Design the seat in which an HPLC autosampler's needle seals at up to 340 bar of water, methanol or acetonitrile; each instrument has one, so 800 are needed a year. The needle comes down with 34 N and has a 60° point that widens from 0.6 to 0.9 mm, and a 1/16 inch capillary leaves below by a 10-32 coned fitting. The seat stands in a 10 mm hole through the 11 mm floor of a basin 6 mm deep, where an M3 screw clamps it from the side 5.5 mm below the basin's floor; a drain hole comes within 6.5 mm of the needle's axis, spilled liquid in the basin must not run into the seat, and a worn seat has to come out upwards.

The steel point needs a softer partner that still carries the load. It bears on a ring of 0.785 x (0.9² - 0.6²) = 0.35 mm², so 34 N gives 96 MPa. PEEK takes about 120 MPa in compression and stands the solvents. At 340 bar the liquid lifts with at most 0.636 x 34 = 22 N, so the needle stays down.

The seat is turned, with a 60° cone like the needle's point. Its mouth is 6 mm wide and guides the point in. A 0.5 mm passage leads to the coned port below.

The 9.94 mm shank drops into the hole, and a flat at the clamp screw's height stops it from turning. The 12 mm head rests on the basin's floor, takes the needle's force and stays 0.5 mm clear of the drain. It is 8 mm high, so its mouth stands 2 mm above the basin's brim. A groove round the head, whose upper 0.5 mm stands above that brim, takes a thin blade to lift out a worn seat.

The model, in OpenSCAD:

```openscad
// Needle seat.

$fn = 96;
eps = 0.01;

BASIN_Z = 11;
PASSAGE = 0.5;
PORT = [[2.415, 0], [2.415, -5], [2, -5], [2, -6.3], [1.5, -6.6], [0.825, -8.45], [0.825, -10.5], [PASSAGE / 2, -10.85]];  // 10-32 coned port
SEAT = [[4.6, 0], [4.97, 0.5], [4.97, BASIN_Z], [6, BASIN_Z], [6, 19]];
RELIEF = 1.5;
FLAT_L = 7;
PRY_GROOVE = [9, 16];
SEAT_FLAT = [4.5, BASIN_Z / 2];

// A piece about z; inside is the outline of its bore, from the bottom up.
module turned(outside, inside) {
    rotate_extrude()
        polygon(concat(outside, [for (i = [len(inside) - 1 : -1 : 0]) inside[i]]));
}

module relief(d, z) {
    translate([0, 0, z])
        difference() {
            cylinder(d = d + 3 + 2 * eps, h = RELIEF);
            translate([0, 0, -eps])
                cylinder(d = d, h = RELIEF + 2 * eps);
        }
}

module flat(x, z) {
    translate([x, -4, z - FLAT_L / 2])
        cube([1, 8, FLAT_L]);
}

// The port opens at the bottom, the needle's cone at the top.
bore = concat([for (p = PORT) [p[0], -p[1]]], [[PASSAGE / 2, 14.25], [3, 19]]);

difference() {
    turned(SEAT, bore);
    relief(PRY_GROOVE[0], PRY_GROOVE[1]);
    flat(SEAT_FLAT[0], SEAT_FLAT[1]);
}
```
